Middle floor of a folding toy quadcopter. Millimetres: x from the centre line, y rearward from the hinges, z from the ground.

- Belly below: seam z 14.7, 29 wide, y −28.1 to 27.8. Four hooks, 3.4 wide, outer faces x ±12.1, y −18.5 and 20.3, grip a 1.0 floor.
- Frame above: z 21.0; over the hinges z 24.0.
- Rear arms: bored 5.9, 7.9 tall, pivots (±20.5, 0), from z 16.0; 3.7 posts pass through. 7.0 beams open 37.5° off the flank, fold 43°, and take 4 N at 35.7.
- Front arms below: inward cam, z 6.8 to 10.6, needs a sprung nose, radius 0.6, centre 4.55 from the pivot at both stops, 4.85 at peak.
- Flight board: underside z 22.2, 1.7 × 6 screws at (−9.4, −9.6) and (9.4, 9.6).
- Wi-Fi board: 1.5 holes at (5.4, −12.4) and (−5.4, 12.4).
- Lens 7.4, z 14.7; its 8.0 holder enters from above.
- Battery socket: x 3.2 to 8.4, y −24.4 to −17.0 with its pins; enters from above, before the camera.
- Front motor leads: rise at (±12.5, 4.5), with plugs 3.1 × 1.3.
- Slide switch: on the flight board at (0, 19.6). Tail lamps: 3.0, x ±5.6, z 20.1. Aerial: 1.1, leaves the left flank (+x) at y −18.8, z 19.6.
- No side cores. 200,000 yearly.

The deck is floor for one pair of arms and ceiling for the other, so both hinge functions go into one ABS injection moulding. On top stand two tubes of 5.7 mm for the rear arms, bored for the posts.

Underneath hang two detent springs. Each is a leaf 1.2 mm thick and 7.8 mm long, carried by two straps that slits free from the ceiling. The nose is moulded 4.25 mm from the pivot, so the cam bends it by 0.3 mm at both stops and by 0.6 mm at the peak. The leaf narrows from 8.4 to 3.0 mm so that it bends evenly.

The floor is 1.0 mm, as the hooks ask, with a slot for each hook. A hatch 13.0 mm wide, from x −4.1 to 8.9, lets the battery socket and then the camera in afterwards. Bosses with 1.36 mm pilots carry the flight board, and 1.2 mm pegs place the Wi-Fi board. The half bezel opens at the seam, and buttresses back the open stops.

The model, in build123d:

```python
"""Deck."""

import math
from build123d import *

WALL, RIB = 1.0, 1.3
FLANK = 1.1
DECK_WALL = 1.2
DRAFT = 1.0
FINE_DRAFT = 0.6  # bores, ribs and hooks
SHUT_DRAFT = 3.0  # where steel shuts on steel
LEAD_IN, INSIDE_ROUND = 0.3, 0.4
LATCH_PLAY = 0.15  # behind a barb
GAP = 0.1  # between mouldings that only lie against each other
SLIT = 0.8  # round a tongue
BELLY_Z = 4.5
SEAM_LOW, SEAM_MID, SEAM_TOP = 14.7, 21.0, 27.7
LOWER_HALF, UPPER_HALF = 14.5, 13.8  # half widths
NOSE_Y, TAIL_Y = -28.1, 27.8
CORNER_X, CORNER_Y, CORNER_ANGLE = 10.9, -26.1, 36  # the facet between nose and flank
TAIL_CORNER_X, TAIL_CORNER_ANGLE = 12.3, 45
BEZEL_D, BEZEL_Y, LENS_HOLE = 12.0, -30.0, 7.6
HOLE_YS = (-18.5, 20.3)
HOLE_X = 11.5
HOOK_W = 3.4
HOOK_CATCH = SEAM_LOW + WALL + LATCH_PLAY
SLOT_Y, SLOT_Z = (-21.3, -16.2), 18.3  # slot for the aerial in the left flank; its twin on the right lets air in
TAIL_VENTS, TAIL_VENT_W, TAIL_VENT_Z = (-1.4, 1.4), 1.6, 17.0
PIVOT_X = 20.5
OPEN = 37.5
FOLD = 43
LEDGE_Z = 6.7
STOREY = 9.3
HOUSING_R = 6.3
HOUSING_Y = 8.7
WELL_SEAT = 7.0
JOURNAL_D = 5.7
JOURNAL_H = SEAM_LOW - LEDGE_Z
POST_D, POST_FOOT = 3.7, WELL_SEAT + 1
BUTTRESS_R, BUTTRESS_X, BUTTRESS_H, BUTTRESS_LEAN = 4.5, 3.0, 5.0, 9  # behind the open stop: from the pivot to its foot and to its end; height; slope
BUMP_R, BUMP_H, BUMP_SEAT = 0.6, 1.2, 4.55  # seat: from the pivot to the bump's middle at either stop
PRELOAD = 0.3  # the tongue is drawn as moulded: at both stops the ramp bends it by this much, and so presses the beam on its jamb
TONGUE_X, TONGUE_T, TONGUE_L, TONGUE_ROOT = 14.5, 1.2, 7.8, 18.2  # root: where its two straps leave the ceiling
TONGUE_W, TONGUE_TIP, TONGUE_ROUND = 8.4, 3.0, 0.6  # it narrows, so that it bends evenly; the round where it meets the straps
BEAM_W = 7.0
TRAY_HALF = 10.05
PLUG_X = 5.8
PLUG_W = 5.2
SOCKET_Y = (-23.2, -17.0)
PIN_L = 1.2
CAMERA_W = 8.0
CAMERA_Y = (-25.6, -21.4)
TAPE_T = 1.5
WIFI_L = 28.0
WIFI_Z = SEAM_LOW + WALL + TAPE_T
WIFI_PEGS, PEG_D = [(5.4, -12.4), (-5.4, 12.4)], 1.2
BOARD_Z, BOARD_T = 22.2, 0.8
BOARD_NECK = 8.2
BOARD_SCREWS = [(-9.4, -9.6), (9.4, 9.6)]
BOARD_SCREW = 1.7
BOARD_SCREW_L = 6
BOARD_RESTS = [(10.2, -9.6), (-10.2, 9.6)]
SWITCH_Y, SWITCH_REST_X, SWITCH_REST_L = 19.6, 2.1, 4.5
LAMP_X = 5.6
LAMP_Z = 20.1
LAMP_D = 3.0
BOARD_TOP = BOARD_Z + BOARD_T
SUB, CUT_TO = Mode.SUBTRACT, Mode.INTERSECT


def tan(degrees):
    return math.tan(math.radians(degrees))


def turned(point, degrees):
    return tuple(Vector(*point).rotate(Axis.Z, degrees))[:2]


def outline(*points):
    with BuildSketch() as sketch:
        Polygon(*points, align=None)
    return sketch.sketch


def drafted(sketch, z0, z1, draft=DRAFT):
    """The sketch, true to size at z0, drawn to z1 and narrowing on the way."""
    with BuildPart() as solid:
        extrude(sketch, abs(z1 - z0), dir=(0, 0, 1), taper=draft)
    return Pos(0, 0, z0) * (solid.part if z1 > z0 else solid.part.mirror(Plane.XY))


def slab(x, y, z, draft=0):
    """A block between pairs of coordinates; with draft it narrows from the first z to the second."""
    (x0, x1), (y0, y1) = sorted(x), sorted(y)
    return drafted(outline((x0, y0), (x1, y0), (x1, y1), (x0, y1)), *z, draft)


def pin(d, z0, z1, at=(0, 0), draft=FINE_DRAFT):
    """A boss or cored hole, d across at z0."""
    tip = d / 2 - abs(z1 - z0) * tan(draft)
    with BuildPart() as solid:
        with BuildSketch(Plane.XZ):
            Polygon((0, z0), (d / 2, z0), (tip, z1), (0, z1), align=None)
        revolve(axis=Axis.Z)
    return Pos(*at) * solid.part


def lead_in(d, z, way, at=(0, 0)):
    """The chamfer at the mouth of a hole that runs up (way 1) or down (way -1) from z."""
    return pin(d + 2 * LEAD_IN, z, z + way * (LEAD_IN + GAP), at, 45)


def across(points, y, width):
    """A profile in x and z, drawn along y."""
    with BuildPart() as solid:
        with BuildSketch(Plane.XZ.offset(-y)):
            Polygon(*points, align=None)
        extrude(amount=width / 2, both=True)
    return solid.part


def along(points, x, width):
    """A profile in y and z, drawn along x."""
    with BuildPart() as solid:
        with BuildSketch(Plane.YZ.offset(x)):
            Polygon(*points, align=None)
        extrude(amount=width / 2, both=True)
    return solid.part


def blade(x, y, z, face):
    """Steel that reaches through a window to an undercut. Its side at x = face forms plastic; the other three shut on steel."""
    other = x[x[0] == face]
    way = math.copysign(1, other - face)
    with BuildPart() as steel:
        add(slab((other, face - 5 * way), y, z, SHUT_DRAFT))
        add(slab((face, other + 5 * way), (min(y) - 1, max(y) + 1), z, FINE_DRAFT), mode=CUT_TO)
    return steel.part


def hollow(solid):
    """A pocket whose floor meets its walls in a round."""
    return solid.fillet(INSIDE_ROUND, solid.edges().group_by(Axis.Z)[0])


def about(middle, width):
    return middle - width / 2, middle + width / 2


def both(solid):
    """A feature of the left side, and its mirror image on the right."""
    return [solid, solid.mirror(Plane.YZ)]


def plan(half, inset=0.0):
    """The fuselage from above, at the lowest seam."""
    side = [(CORNER_X, CORNER_Y), (half, CORNER_Y + (half - CORNER_X) * tan(CORNER_ANGLE)), (half, TAIL_Y - (half - TAIL_CORNER_X) * tan(TAIL_CORNER_ANGLE)), (TAIL_CORNER_X, TAIL_Y)]
    with BuildSketch() as sketch:
        Polygon((0, NOSE_Y), *side, *[(-x, y) for x, y in reversed(side)], align=None)
        if inset:
            offset(amount=-inset, kind=Kind.INTERSECTION)
    return sketch.sketch


def bezel():
    """The ring round the lens; the lowest seam splits it."""
    with BuildPart() as ring:
        with BuildSketch(Plane.XZ.offset(-BEZEL_Y)):
            with Locations((0, SEAM_LOW)):
                Circle(BEZEL_D / 2)
        extrude(amount=BEZEL_Y - NOSE_Y - 1.6)
        face = outline((-BEZEL_D, BEZEL_Y), (BEZEL_D, BEZEL_Y), (BEZEL_D, 0), (-BEZEL_D, 0))
        add(drafted(face, SEAM_LOW, SEAM_TOP) + drafted(face, SEAM_LOW, 0), mode=CUT_TO)
    return ring.part


def lens_bore():
    with BuildPart() as bore:
        with Locations((0, NOSE_Y, SEAM_LOW)):
            Cylinder(LENS_HOLE / 2, 6, rotation=(90, 0, 0))
    return bore.part


def housing_plan(inset=0.0, inner=LOWER_HALF - WALL / 2):
    """The left hinge housing from above: a round end and two tangents, which run in to x = inner."""
    reach = Vector(LOWER_HALF - PIVOT_X, HOUSING_Y)
    angle = math.degrees(math.atan2(reach.Y, reach.X) - math.acos(HOUSING_R / reach.length))
    x, y = turned((HOUSING_R - inset, 0), angle)
    root = y + (PIVOT_X + x - inner) / tan(angle)
    with BuildSketch() as sketch:
        with BuildLine():
            Polyline((PIVOT_X + x, y), (inner, root), (inner, -root), (PIVOT_X + x, -y))
            ThreePointArc((PIVOT_X + x, -y), (PIVOT_X + HOUSING_R - inset, 0), (PIVOT_X + x, y))
        make_face()
    return sketch.sketch


def arm_window(end, floor):
    """What the beam of the left front (end -1) or rear (end 1) arm sweeps; its jambs are the arm's stops."""
    half, reach = BEAM_W / 2 + 0.05, HOUSING_R + 6
    opened, folded = 90 - OPEN, 90 - OPEN + FOLD
    corners = [turned((0, -half), opened), turned((reach, -half), opened), turned((reach, half), folded), turned((0, half), folded)]
    return drafted(outline(*[(PIVOT_X + x, end * y) for x, y in corners[::end]]), floor + SEAM_LOW - LEDGE_Z, floor, FINE_DRAFT)


def buttress(end, floor):
    """It thickens the left housing's wall behind the jamb of the open stop: most at the root, and not where the leads pass."""
    top = floor + BUTTRESS_H
    with BuildPart() as pad:
        add(slab((PIVOT_X + BUTTRESS_X, PIVOT_X + HOUSING_R), (end * BUTTRESS_X, -end * HOUSING_R), (floor, top), FINE_DRAFT))
        add(pin(2 * HOUSING_R - WALL, floor, top, (PIVOT_X, 0), 0), mode=CUT_TO)
        add(pin(2 * BUTTRESS_R, floor, top, (PIVOT_X, 0), -BUTTRESS_LEAN), mode=SUB)
    return pad.part


def tongue(ceiling):
    """The left detent spring: a leaf that hangs from two straps of a housing's ceiling, with a bump at its tip."""
    tip, face = ceiling - TONGUE_L, TONGUE_X + TONGUE_T
    middle = PIVOT_X - BUMP_SEAT + PRELOAD
    with BuildPart() as bump:
        with BuildSketch(Plane.XY.offset(tip)):
            with Locations((middle - BUMP_R, 0)):
                SlotOverall(4 * BUMP_R, 2 * BUMP_R)
        extrude(amount=BUMP_H)
        add(across([(middle, tip), (middle + 2 * BUMP_R, tip), (middle + 2 * BUMP_R, tip + 2 * BUMP_R)], 0, TONGUE_W), mode=SUB)  # it rides down onto the barrel
    with BuildPart() as leaf:
        add(slab((TONGUE_X, face), about(0, TONGUE_W), (ceiling, tip), 0.5))
        add(slab((TONGUE_X, TONGUE_ROOT), about(0, TONGUE_W + 1), (ceiling, ceiling + TONGUE_T)))  # the straps, under which the round lies
        fillet(leaf.edges().filter_by(Axis.Y).sort_by_distance((face, 0, ceiling))[0], TONGUE_ROUND)
        add(along([(-TONGUE_W / 2, ceiling), (TONGUE_W / 2, ceiling), (TONGUE_TIP / 2, tip), (-TONGUE_TIP / 2, tip)], TONGUE_X, 4 * TONGUE_T), mode=CUT_TO)
        add(slab((TONGUE_X + GAP, face + 0.16), about(0, 2 * BUMP_R + 1.2), (ceiling, tip), FINE_DRAFT))
        add(bump.part)
    return leaf.part


def tongue_window(ceiling):
    """The steel that reaches down between the straps to the top of the bump."""
    face = TONGUE_X + TONGUE_T
    return blade((face, face + 2), about(0, 2 * BUMP_R + 1), (ceiling + 1.4, ceiling - TONGUE_L + BUMP_H), face)


def tongue_slits(ceiling):
    """They free the straps from the ceiling, and thin them to the tongue's thickness."""
    with BuildPart() as slits:
        add(slab((TONGUE_X - SLIT, TONGUE_ROOT), about(0, TONGUE_W + 2 * SLIT), (ceiling, ceiling + 1.4)))
        add(slab((TONGUE_X, TONGUE_ROOT), about(0, TONGUE_W), (ceiling, ceiling + TONGUE_T)), mode=SUB)
        add(pin(JOURNAL_D + GAP, ceiling, ceiling + 1.4, (PIVOT_X, 0), 0), mode=SUB)
    return slits.part


def hook_face(z):
    return HOLE_X + (z - BELLY_Z) * tan(SHUT_DRAFT)


def journal(floor):
    """The tube that a left arm turns on. It holds the arm upright before the hinge is closed, and the post runs inside it, away from the leads."""
    with BuildPart() as tube:
        add(pin(JOURNAL_D, floor, floor + JOURNAL_H, (PIVOT_X, 0), 0.5))
        chamfer(tube.edges().group_by(Axis.Z)[-1], LEAD_IN)
    return tube.part


def post(play=0.0):
    """The frame's left post; with play, its bore through both journals."""
    return pin(POST_D + play, SEAM_LOW + STOREY, POST_FOOT, (PIVOT_X, 0), 0.5)


def post_mouth(z):
    return lead_in(POST_D + GAP - 2 * (SEAM_LOW + STOREY - z) * tan(0.5), z, -1, (PIVOT_X, 0))


def lamp_hole():
    """The left lamp's hole in the tail; the middle seam splits it."""
    with BuildPart() as hole:
        with Locations((LAMP_X, TAIL_Y, LAMP_Z)):
            Cylinder(LAMP_D / 2 + GAP, 4, rotation=(90, 0, 0))
    return hole.part


def deck_openings():
    """Through the deck's floor"""
    floor = (SEAM_LOW, SEAM_LOW + WALL + INSIDE_ROUND)
    back, catch = SOCKET_Y[1] + 0.5, hook_face(HOOK_CATCH) + GAP
    # A hatch through which the battery socket with its leads, and then the camera, go in once the deck is on
    ways = [slab(about(0, CAMERA_W + 0.2), (CAMERA_Y[0], back), floor), slab((0, PLUG_X + PLUG_W / 2 + 0.5), (SOCKET_Y[0] - PIN_L - 0.4, back), floor)]
    # Windows inboard of the hinges: each front motor's plug waits below its window, and is drawn up through it once the deck is on
    ways += both(slab((TRAY_HALF + RIB, TONGUE_X - GAP), (1.0, 7.5), floor))
    ways += both(slab((SWITCH_REST_X + RIB, BOARD_NECK + 1), (WIFI_L / 2 + 0.5, TAIL_Y - 2.5), floor))  # save weight
    return ways + [way for y in HOLE_YS for way in both(slab((catch - WALL - 0.8, catch), about(y, HOOK_W + 0.2), floor))]


def deck_notches():
    """Air comes in by the flanks' slots and leaves by the tail's vents and the roof; two more notches take the lamps."""
    tail = about(TAIL_Y, 4)
    notches = both(slab((UPPER_HALF - 2, LOWER_HALF + 1), SLOT_Y, (SEAM_MID, SLOT_Z), FINE_DRAFT))
    notches += [slab(about(x, TAIL_VENT_W), tail, (SEAM_MID, TAIL_VENT_Z), FINE_DRAFT) for x in TAIL_VENTS]
    return notches + both(lamp_hole() + slab(about(LAMP_X, LAMP_D + 3 * GAP), tail, (SEAM_MID + 1, LAMP_Z), FINE_DRAFT))


floor, plate, top = SEAM_LOW + WALL, LEDGE_Z + STOREY, SEAM_LOW + STOREY
with BuildPart() as deck:
    add(drafted(plan(LOWER_HALF), SEAM_LOW, SEAM_MID))
    add(bezel() & slab((-20, 20), (-40, 0), (SEAM_LOW, SEAM_TOP)))
    add(both(drafted(housing_plan(0, LOWER_HALF - DECK_WALL - GAP / 2), SEAM_LOW, top, FINE_DRAFT)))
    add(hollow(drafted(plan(LOWER_HALF, DECK_WALL), SEAM_MID, floor, FINE_DRAFT)), mode=SUB)
    add(both(drafted(housing_plan(DECK_WALL, HOLE_X), top, plate, FINE_DRAFT)), mode=SUB)
    add(both(buttress(1, plate)))
    add(both(arm_window(1, plate)), mode=SUB)
    add([lens_bore(), *deck_notches(), *deck_openings()], mode=SUB)
    # Journals of the rear arms and detent springs of the front ones
    add(both(tongue_slits(SEAM_LOW)), mode=SUB)
    add(both(journal(plate)) + both(tongue(SEAM_LOW)))
    add(both(tongue_window(SEAM_LOW)) + both(post(GAP)) + both(post_mouth(top)), mode=SUB)
    # Bosses and rests of the flight board; two rests take the thumb's push on the switch
    for at in BOARD_SCREWS:
        add(pin(2.2 * BOARD_SCREW, floor, BOARD_Z, at))
        add(pin(0.8 * BOARD_SCREW, BOARD_Z, BOARD_TOP - BOARD_SCREW_L - 0.6, at) + lead_in(0.8 * BOARD_SCREW, BOARD_Z, -1, at), mode=SUB)
    add([slab(about(x, 2.4), about(y, RIB), (floor, BOARD_Z), FINE_DRAFT) for x, y in BOARD_RESTS])
    add(both(slab(about(SWITCH_REST_X, RIB), about(SWITCH_Y, SWITCH_REST_L), (floor, BOARD_Z), FINE_DRAFT)))
    # Pegs of the Wi-Fi board
    add([pin(PEG_D, floor, WIFI_Z + 1.4, at, 0) for at in WIFI_PEGS])
    # Lips that find the belly
    for y in (-12.0, 13.5):
        add(both(slab((LOWER_HALF - FLANK - RIB - GAP, LOWER_HALF - FLANK - GAP), about(y, 4), (SEAM_LOW, SEAM_LOW - 1.2), 5)))

result = deck.part
```
